A robotic mower's sealed frame needs its upper half. Measured in mm from the ground under the rear axle's middle, nose toward −y, it closes a tub 320 wide, from y −395 to 150, at z 170 on a sponge cord that pushes back 0.4 N/mm, and it clears a lift mechanism 150 wide up to z 215 whose screw ends at z 227, y −126. Four sprung plungers, 18 across, carry the outer shell at x ±122, y −225 and 26; they rest at z 174, rise 8 and pull up with 13 N each on their caps, each held by two screws, 19 ahead of and behind its plunger. Magnets in two of the plungers are read from inside. It also holds a display (58 × 32 view, y −48), five keys 20 apart at y 2, a 19 × 13 switch at y 38, a modem with aerials at y −290, an M12 vent, an M16 socket, a 5 mm lamp and a collision sensor, which reads a magnet in the shell at x −50, y −235, from z 236 up. Rain reaches it; we build 10,000 a year.

Aerials and magnets must work through the wall, which rules out steel, and the keys see sunlight whenever they are used, so the lid is moulded in ASA, 3 mm thick.

Its height follows what lies beneath. The base is at z 192, a hood at z 232 leaves about 2 mm over the screw's end, and a console at z 264 brings display and keys up to the hand. The steps have 3 degrees of draft and rounded corners, so the wall stays even.

Each plunger has its own blind well with a 3 mm floor. The magnet comes close to its sensor, yet no hole joins wet and dry. A 6 mm wide channel drains each well through the lid's side.

The flange is flat and 3.5 mm thick, with 14 gusseted ears outside the cord. Boards hang on bosses moulded inside, so they can be fitted and plugged with the lid upside down on a bench.

CAD program (build123d, mm):

```python
"""Lid."""

import math
from functools import cache
from build123d import *

WALL = 3
CORNER, ROOT = WALL / 2, WALL / 4  # inside radius between walls, and at the roots of ribs


def cut(*solids):
    add(list(solids), mode=Mode.SUBTRACT)


def slope(degrees):
    return math.tan(math.radians(degrees))


def both(points):
    """The points, and their mirror images on the other side."""
    return [(side * p[0], *p[1:]) for p in points for side in (1, -1)]


def section(*points):
    """A sketch of (radius, z) to revolve about Z."""
    return Face(Wire.make_polygon([(r, 0, z) for r, z in points]))


def turned(*points):
    return Solid.revolve(section(*points), 360, Axis.Z)


def peg(d, z0, z1, draft=0.6, at=(0, 0)):
    """A boss or core pin: diameter d at z0, narrowing toward z1 by the draft (widening, if that is negative)."""
    return Pos(*at[:2]) * turned((0, z0), (d / 2, z0), (d / 2 - abs(z1 - z0) * slope(draft), z1), (0, z1))


def rod(d, z0, z1, at=(0, 0)):
    return peg(d, z0, z1, 0, at)


def outline(corners, radius=0, grow=0, z=0):
    """A sketch: the polygon (anticlockwise) with rounded corners, grown outward."""
    runs = []
    for a, b, c in zip([corners[-1], *corners], corners, [*corners[1:], corners[0]]):
        a, b, c = (Vector(*p, z) for p in (a, b, c))
        u, v = (b - a).normalized(), (c - b).normalized()
        turn = math.atan2(u.cross(v).Z, u.dot(v))
        m, n = Vector(u.Y, -u.X), Vector(v.Y, -v.X)
        tip = b + (m + n) * (grow / (1 + m.dot(n)))
        r = max(radius + math.copysign(1, turn) * grow, 0.3) if radius else 0
        reach = r * abs(math.tan(turn / 2))
        runs.append((tip - u * reach, tip + (v - u).normalized() * (r / math.cos(turn / 2) - r), tip + v * reach))
    edges = []
    for run, following in zip(runs, [*runs[1:], runs[0]]):
        edges += ([Edge.make_three_point_arc(*run)] if radius else []) + [Edge.make_line(run[2], following[0])]
    return Face(Wire(edges))


def slab(corners, z0, z1, draft=1, radius=0, grow=0):
    """The outline at z0, extruded to z1 and narrowing by the draft."""
    return Solid.make_loft([outline(corners, radius, g, z).outer_wire() for g, z in ((grow, z0), (grow - abs(z1 - z0) * slope(draft), z1))], ruled=True)


def rect(x0, x1, y0, y1):
    (x0, x1), (y0, y1) = sorted((x0, x1)), sorted((y0, y1))
    return [(x0, y0), (x1, y0), (x1, y1), (x0, y1)]


def brick(x0, x1, y0, y1, z0, z1, draft=0, radius=0):
    return slab(rect(x0, x1, y0, y1), z0, z1, draft, radius)


def web(a, b, thickness, z0, z1, draft=0.6):
    """A rib from a to b, of that thickness at z0."""
    place = Pos(*a) * Rot(0, 0, math.degrees(math.atan2(b[1] - a[1], b[0] - a[0])))
    return place * brick(0, math.dist(a, b), -thickness / 2, thickness / 2, z0, z1, draft)


def across(points, x0=-400, x1=400):
    """A side view of (y, z), extruded along X."""
    return Solid.extrude(Face(Wire.make_polygon([(x0, y, z) for y, z in points])), (x1 - x0, 0, 0))


def creases(shape, inside=True):
    """The edges at which two faces meet in a sharp inside (or outside) corner."""
    sides = {}
    for face in shape.faces():
        for edge in face.edges():
            sides.setdefault(edge, []).append(face)
    turn = lambda edge, a, b: a.normal_at(edge @ 0.5).cross(b.normal_at(edge @ 0.5)).dot(edge % 0.5)
    return ShapeList(edge for edge, faces in sides.items() if len(faces) == 2 and turn(edge, *faces) * (-1 if inside else 1) > 0.3)


def level(edges, *heights):
    """Those of the edges that lie at one of these heights."""
    return ShapeList(e for e in edges if any(all(abs((e @ t).Z - z) < 0.01 for t in (0, 0.5, 1)) for z in heights))


def bent(body, inset, rim):
    """The body with its corners rounded, all but those at the height of its rim, so that the wall between two insets stays even."""
    body = body.fillet(CORNER + inset, creases(body))
    return body.fillet(CORNER + WALL - inset, [e for e in creases(body, False) if not level([e], rim)])


LIGHT_Y = -379
BOSS = {2.9: (6.2, 2.3, 3.2), 3.5: (7.4, 2.8, 3.9), 4.2: (9, 3.4, 4.6)}  # screw: its boss, pilot hole and clearance hole
MOUNTS = [(122, -225), (122, 26)]
FRONT_BUMP = (-50, -235, 236)


def boss(at, screw, root, tip):
    """A screw boss, without its hole."""
    return peg(BOSS[screw][0], tip, root, -0.6, at)


def pilot(at, screw, mouth, floor):
    """Its hole, with a lead-in."""
    r, way = BOSS[screw][1] / 2, math.copysign(1, floor - mouth)
    return Pos(*at[:2]) * turned((0, mouth - way), (r + 0.4, mouth - way), (r + 0.4, mouth), (r + 0.04, mouth + 0.5 * way), (r + 0.04 - abs(floor - mouth) * slope(0.55), floor), (0, floor))


TUB_X = 160
TUB_TAIL = 150
TUB_NOSE = -395
TUB_RADIUS = 22
TUB_PLAN = [(78, TUB_NOSE), (78, -305), (TUB_X, -255), (TUB_X, TUB_TAIL), (-TUB_X, TUB_TAIL), (-TUB_X, -255), (-78, -305), (-78, TUB_NOSE)]
JOINT_Z = 170
FLANGE = 8
LID_EARS = [(TUB_X, 54, 0), (TUB_X, -75, 0), (TUB_X, -195, 0), (120, TUB_TAIL, 90), (42, TUB_TAIL, 90), (40, TUB_NOSE, -90), (111.5, -284.6, -58.6)]
EAR_PLACES = [Pos(side * x, y) * Rot(0, 0, 90 + side * (way - 90)) for x, y, way in LID_EARS for side in (1, -1)]
EAR_REACH, EAR_GUSSET, EAR_T = 11, 7.6, 3.5
EAR = [(3, -15), (EAR_REACH + 6, -10), (EAR_REACH + 6, 10), (3, 15)]
GROOVE_ROUND = 0.5
LID_SCREWS = [tuple((place * Pos(EAR_REACH, 0)).position)[:2] for place in EAR_PLACES]
LID_Z, LID_NOSE_Z, LID_NOSE_Y = 192, 181, -325
DOME_Z, DOME_X, DOME_Y, CONSOLE_Z, CONSOLE_X, CONSOLE_Y = 232, 87, (-264, 62), 264, 78, (-92, 53)
PLUNGER_Z = 174
PISTON_D = 18
CAP_SCREW = 19
DRAIN = 6
HALL_HOLES = both([(17, 0)])
LIFT_SENSORS = [(*MOUNTS[0], 45), (-MOUNTS[1][0], MOUNTS[1][1], -45)]  # under two diagonal plungers: place and turn
LIFT_BOARDS = [Pos(x, y, PLUNGER_Z - 3.5) * Rot(0, 0, turn) * Rot(0, 180, 0) for x, y, turn in LIFT_SENSORS]
COLLISION_BOARD = Pos(*FRONT_BUMP[:2], 219) * Rot(0, 0, -90) * Rot(0, 180, 0)
PANEL_AT, PANEL_HOLES = (0, -28, 252), both([(58, -42), (56, 24), (24, 45)]) + [(0, 12)]  # five screws stand round the keypad and keep its rim squeezed
DISPLAY_Y, DISPLAY_WINDOW, KEYS, KEY_D = -48, (58, 32), [(x, 2) for x in range(-40, 41, 20)], 11
MAIN_SWITCH_Y, VENT_AT, MODEM_AT, MODEM_HOLES = 38, (-122, -120), (0, -290, 179), both([(42, 0)])
SHELL_SOCKET = (-70, 131)  # takes the plug of the stop switch and the hatch sensors
LID_GATE = (179, -12)
LID_COMB_Y, LID_COMB_Z = -170, 223  # a comb under the hood holds the lid's leads
LID_LANES = {"lamp": (33, 2.5), "modem": (40, 4), "right lift": (62, 4), "collision": (-66, 4)}


def moved(points, to):
    return [(x + to[0], y + to[1]) for x, y in points]


def holes_of(board, holes):
    return [tuple((board * Pos(*p)).position)[:2] for p in holes]


def gussets(root, tip):
    """Triangular ribs from an ear, at height root, into the wall at height tip."""
    way = math.copysign(1, tip - root)
    side = Solid.extrude(Face(Wire.make_polygon([(x, -20, z) for x, z in ((-3, root - way), (EAR_REACH + 4.5, root - way), (-3, tip))])), (0, 40, 0))
    return [side & web((-4, y), (EAR_REACH + 6, y), 2.2, root - way, tip + way) for y in (EAR_GUSSET, -EAR_GUSSET)]


@cache
def lid_body(inset):
    """The lid's outside, or with an inset the room under it."""
    base = slab(TUB_PLAN, JOINT_Z - inset, LID_Z - inset, 3, TUB_RADIUS, -inset)
    base = base.cut(across([(-500, LID_NOSE_Z - inset), (LID_NOSE_Y - 8 + inset / 2, LID_NOSE_Z - inset), (LID_NOSE_Y + 12 + inset / 2, LID_NOSE_Z + 22 - inset), (-500, 250)]))
    hood = slab(rect(-DOME_X, DOME_X, *DOME_Y), LID_Z - 5 - inset, DOME_Z - inset, 3, 16, -inset)
    console = slab(rect(-CONSOLE_X, CONSOLE_X, *CONSOLE_Y), DOME_Z - 5 - inset, CONSOLE_Z - inset, 3, 12, -inset)
    return bent(base.fuse(hood, console), inset, JOINT_Z - inset)


def drained_well(x, y):
    """A plunger's well, and its drain through the lid's side."""
    well = peg(PISTON_D + 0.5, PLUNGER_Z, LID_Z + 1, -0.5, (x, y)).fuse(brick(x, math.copysign(TUB_X + 3, x), y - DRAIN / 2, y + DRAIN / 2, PLUNGER_Z, LID_Z + 1, -0.6))
    return well.fillet(GROOVE_ROUND, level(well.edges(), PLUNGER_Z))


ceiling, console = LID_Z - WALL, CONSOLE_Z - WALL
caps = [(x, y + way * CAP_SCREW) for x, y in both(MOUNTS) for way in (1, -1)]
hanging = [(holes_of(board, HALL_HOLES), root, board.position.Z) for board, root in ((COLLISION_BOARD, DOME_Z - WALL), *((b, ceiling) for b in LIFT_BOARDS))]
hanging += [(moved(PANEL_HOLES, PANEL_AT), console, PANEL_AT[2]), (moved(MODEM_HOLES, MODEM_AT), ceiling, MODEM_AT[2])]
wide, high = DISPLAY_WINDOW
with BuildPart() as lid:
    add(lid_body(0))
    add(slab(TUB_PLAN, JOINT_Z, JOINT_Z + EAR_T, 1.5, TUB_RADIUS, FLANGE))
    add([place * slab(EAR, JOINT_Z, JOINT_Z + EAR_T, 1.5, 3) for place in EAR_PLACES])
    add(brick(TUB_X, LID_GATE[0], LID_GATE[1] - 6, LID_GATE[1] + 6, JOINT_Z, JOINT_Z + EAR_T, 0.6))  # gate tab
    fillet(creases(lid.part), CORNER)
    add([place * s for place in EAR_PLACES for s in gussets(JOINT_Z + 3, LID_NOSE_Z - 1.5 if place.position.Y < LID_NOSE_Y else LID_Z - 4)])
    add(brick(-wide / 2 - 9, wide / 2 + 9, DISPLAY_Y - high / 2 - 9, DISPLAY_Y + high / 2 + 9, CONSOLE_Z - 1, CONSOLE_Z + 2, 5, 6))
    fillet(creases(lid.part), ROOT)
    cut(lid_body(WALL))
    # Wells for the shell mounts with their drains, and ribs between them
    wells = [peg(PISTON_D + 6, PLUNGER_Z - WALL, ceiling + 1, -0.6, p) for p in both(MOUNTS)]
    wells += [brick(x, math.copysign(TUB_X - 2.5, x), y - DRAIN / 2 - 2.5, y + DRAIN / 2 + 2.5, PLUNGER_Z - WALL, ceiling + 1, -0.6) for x, y in both(MOUNTS)]
    ribs = [web((side * (DOME_X + 3), y), (side * (TUB_X - 3), y), 2.2, ceiling + 1, ceiling - 8) for side in (1, -1) for y in (-165, -75, 0)]
    comb = web((-DOME_X + 4, LID_COMB_Y), (DOME_X - 4, LID_COMB_Y), 2.2, DOME_Z - WALL + 1, LID_COMB_Z - 5)
    add([*wells, *ribs, comb, *(boss(p, 3.5, ceiling + 1, LID_Z - 14) for p in caps), *(boss(p, 2.9, root + 1, tip) for points, root, tip in hanging for p in points)])
    fillet(creases(lid.part), ROOT)
    cut(*(drained_well(*p) for p in both(MOUNTS)), *(rod(BOSS[4.2][2], JOINT_Z - 1, JOINT_Z + 5, p) for p in LID_SCREWS),
        *(pilot(p, 2.9, tip, root) for points, root, tip in hanging for p in points), *(pilot(p, 3.5, LID_Z, LID_Z - 11.5) for p in caps),
        *(brick(x - slot / 2, x + slot / 2, LID_COMB_Y - 3, LID_COMB_Y + 3, LID_COMB_Z + 3, LID_COMB_Z - 7, -0.6) for x, slot in LID_LANES.values()),
        brick(-wide / 2 - 6.2, wide / 2 + 6.2, DISPLAY_Y - high / 2 - 6.2, DISPLAY_Y + high / 2 + 6.2, CONSOLE_Z, CONSOLE_Z + 3, -2, 3.2))
    # Display, keys, main switch (19 x 13 panel cut-out), the shell's socket (M16), vent (M12) and lamp (5)
    cut(brick(-wide / 2, wide / 2, DISPLAY_Y - high / 2, DISPLAY_Y + high / 2, console - 1, CONSOLE_Z + 1, 0, 2), *(rod(KEY_D + 0.6, console - 1, CONSOLE_Z + 1, p) for p in KEYS))
    cut(brick(-9.6, 9.6, MAIN_SWITCH_Y - 6.45, MAIN_SWITCH_Y + 6.45, console - 1, CONSOLE_Z + 1), rod(16.2, ceiling - 1, LID_Z + 1, SHELL_SOCKET))
    cut(rod(12.2, ceiling - 1, LID_Z + 1, VENT_AT), rod(5.1, LID_NOSE_Z - WALL - 1, LID_NOSE_Z + 1, (0, LIGHT_Y)))

result = lid.part
```
